The holding brake in our motor is opened by a ring-shaped coil in an iron body. I need the former that the coil is wound on and that insulates it from the iron.

The body has a ring pocket, 65 mm inside, 82 mm outside and 21 mm deep, open at the pole face. An armature pulls flat against that face, so nothing may stand out of it. The coil is 570 turns of 0.375 mm wire, about 0.42 mm over its enamel, and takes 28 W at 24 V for as long as the robot runs. Its leads go out through a 6 mm slot in the pocket's outer wall. Coil and former are potted in the pocket. 6,000 a year.

The coil needs 570 × 0.42² = 100 mm² if its wires lie square, and the pocket is only 8.5 mm wide, so the walls must be thin. A moulded spool in PBT-GF30 V0 can be 1.4 mm thick, and it is flame retardant, which suits a coil that stays on all day.

It is 20 mm long in a 21 mm pocket; pushed to the bottom, it stays 1 mm below the pole face. The bore starts at 65.2 mm and opens by half a degree, so that it leaves its core and slips over the inner pole. The rims are 81.6 mm across, just inside the pocket.

That leaves a channel 17.2 mm long and 6.8 mm deep, or 117 mm². Two slides in the mould form it, and the rims thin by 0.3 mm outward so that the slides draw freely. The outside stays open, so the leads can leave straight into the slot.

CAD program (CadQuery, mm):

```python
"""Brake bobbin."""

import math
import cadquery as cq

PLASTIC_DRAFT = 0.5
COIL_POCKET = (65, 82, 21)  # inside, outside, depth
BOBBIN_L = 20
BOBBIN_WALL = 1.4


def tan(angle):
    return math.tan(math.radians(angle))


def half_section(*profiles):
    """The closed outline through lists of (diameter, z), to revolve about z."""
    points = [(d / 2, z) for profile in profiles for d, z in profile]
    return cq.Workplane("XZ").polyline(points).close()


BOBBIN_BORE = COIL_POCKET[0] + 0.2
BOBBIN_D = COIL_POCKET[1] - 0.4
BOBBIN_BARREL = BOBBIN_BORE + 2 * BOBBIN_WALL
BOBBIN_CHANNEL = [(BOBBIN_D, BOBBIN_WALL - 0.3), (BOBBIN_BARREL, BOBBIN_WALL), (BOBBIN_BARREL, BOBBIN_L - BOBBIN_WALL), (BOBBIN_D, BOBBIN_L - BOBBIN_WALL + 0.3)]

flare = BOBBIN_L * tan(PLASTIC_DRAFT)
bobbin = half_section(
    [(BOBBIN_BORE, BOBBIN_L), (BOBBIN_BORE + 2 * flare, 0), (BOBBIN_D, 0)],
    BOBBIN_CHANNEL,
    [(BOBBIN_D, BOBBIN_L)],
).revolve(360, (0, 0, 0), (0, 1, 0))

result = bobbin
```
